Behind an actuator, a magnet holder reaching 6.8 mm from the axis turns between 2 and 9 mm from the body's end face; this part covers it and is the track for two switch clamps. The body is 34 mm across and has three notches, 6.2 mm wide and 3.5 mm deep, at 14.25 mm radius and 120 degrees apart, with M2.5 threads in their floors. The clamps saddle a 17 mm drum, starting 4 mm from the body, and are held by nuts, 4.8 mm long and up to 7.2 mm from the axis, in a groove centred 15.8 mm from the body and open by 2.4 mm; a separate end cap forms the groove's far side and is held by one central 2.2 mm screw for plastics, whose tip ends 10 mm from the body. The magnet must act through the wall; 3,000 a year, indoors up to 60 °C.

A magnet has to work through it, and it has a drum, a plate and feet in one piece, so it is moulded in glass-filled PBT.

The drum's wall is 1.3 to 1.4 mm thick: thin, to keep the switches near the magnet. The room inside starts at 14.6 mm across and is 11.6 mm deep, clear of the holder. Above its 1.5 mm roof lies this half of the T-groove, 14.4 mm across under the lip. Leaving the other half to the cap lets the nuts be laid in and lets the mould open without slides.

A 5 mm post in the middle locates the cap and takes its screw in a 1.7 mm hole. Three feet, 5.9 mm wide, drop into the notches and fix the position; the screws pass through them, with their heads sunk onto 1 mm ears. Between the ears, the 3.5 mm plate is cored out to 1.5 mm so that it doesn't sink or warp.

The model, in CadQuery:

```python
"""Switch cover."""

from math import radians, tan
import cadquery as cq

LEAD = 0.3
DRAFT, MOULD_R = 0.6, 0.4               # degrees and corner radius on mouldings
CLEAR = {1.6: 1.8, 2: 2.2, 2.5: 2.7, 3: 3.2, 4: 4.3}    # ISO 273, fine; medium for M1.6
HOUSING_D = 34
NOTCH_R = 14.25
NOTCH_DEPTH = 3.5
FOOT_ANGLES = (60, 180, 300)
FOOT_M = 2.5
PLATE_T, EAR_T, EAR_W, FOOT_W = 3.5, 1, 6.6, 5.9
DRUM_D = 17
GROOVE_Z = 15.8
GROOVE_W = 2.4
COVER_WALL, MAGNET_ROOM_D = 1.5, 14.6
TEE_D, TEE_W = 14.4, 5.4
POST_D = 5
POST_TOP = 16.5
POST_HOLE_D = 1.7
TEE_FLOOR = GROOVE_Z - TEE_W / 2


def half_section(points):
    """The sketch to revolve about z, through (diameter, z) corners."""
    return cq.Workplane("XZ").polyline([(d / 2, z) for d, z in points]).close()


def notches(width, angles, z):
    """Round-ended notches, open to the rim of the rear housing."""
    return (
        cq.Workplane("XY", origin=(0, 0, z))
        .polarArray(NOTCH_R + width / 2, angles[0], 360, len(angles))
        .slot2D(2 * width, width)
    )


def rims(part, corners):
    """The circular edges at these (diameter, z) corners."""
    return part.edges("%CIRCLE").filter(
        lambda edge: any(abs(2 * edge.radius() - d) + abs(edge.Center().z - z) < 0.001 for d, z in corners)
    )


def drum_d(z):
    """Both covers lie on one drafted cone."""
    return DRUM_D + 2 * (GROOVE_Z - z) * tan(radians(DRAFT))


lip, roof = GROOVE_Z - GROOVE_W / 2, TEE_FLOOR - COVER_WALL
taper = 2 * tan(radians(DRAFT))
cover = half_section([
    (HOUSING_D, 0), (HOUSING_D - taper * PLATE_T, PLATE_T), (drum_d(PLATE_T), PLATE_T), (drum_d(lip), lip),
    (TEE_D, lip), (TEE_D, TEE_FLOOR), (POST_D, TEE_FLOOR), (POST_D - taper * (POST_TOP - TEE_FLOOR), POST_TOP - LEAD),
    (POST_D - 2 * LEAD, POST_TOP), (POST_HOLE_D, POST_TOP), (POST_HOLE_D, roof),
    (MAGNET_ROOM_D - taper * roof, roof), (MAGNET_ROOM_D, 0),
]).revolve(360, (0, 0, 0), (0, 1, 0))
cover = rims(
    cover, [(drum_d(PLATE_T), PLATE_T), (POST_D, TEE_FLOOR), (MAGNET_ROOM_D - taper * roof, roof)]
).fillet(MOULD_R)

# The plate is cored out between its ears
core = (
    cq.Workplane("XY")
    .circle(HOUSING_D / 2 - COVER_WALL)
    .circle(MAGNET_ROOM_D / 2 + COVER_WALL)
    .extrude(PLATE_T - COVER_WALL)
    .cut(notches(EAR_W + 2 * EAR_T, FOOT_ANGLES, 0).extrude(PLATE_T - COVER_WALL))
)
cover = cover.cut(core).cut(notches(EAR_W, FOOT_ANGLES, EAR_T).extrude(PLATE_T))

# Three feet locate it in the rear body's notches
feet = notches(FOOT_W, FOOT_ANGLES, 0).extrude(-NOTCH_DEPTH, taper=DRAFT).intersect(
    cq.Workplane("XY").circle(HOUSING_D / 2).extrude(-NOTCH_DEPTH, taper=DRAFT)
)
holes = (
    cq.Workplane("XY")
    .polarArray(NOTCH_R, FOOT_ANGLES[0], 360, len(FOOT_ANGLES))
    .circle(CLEAR[FOOT_M] / 2)
    .extrude(NOTCH_DEPTH + PLATE_T, both=True)
)
result = cover.union(feet).cut(holes)
```
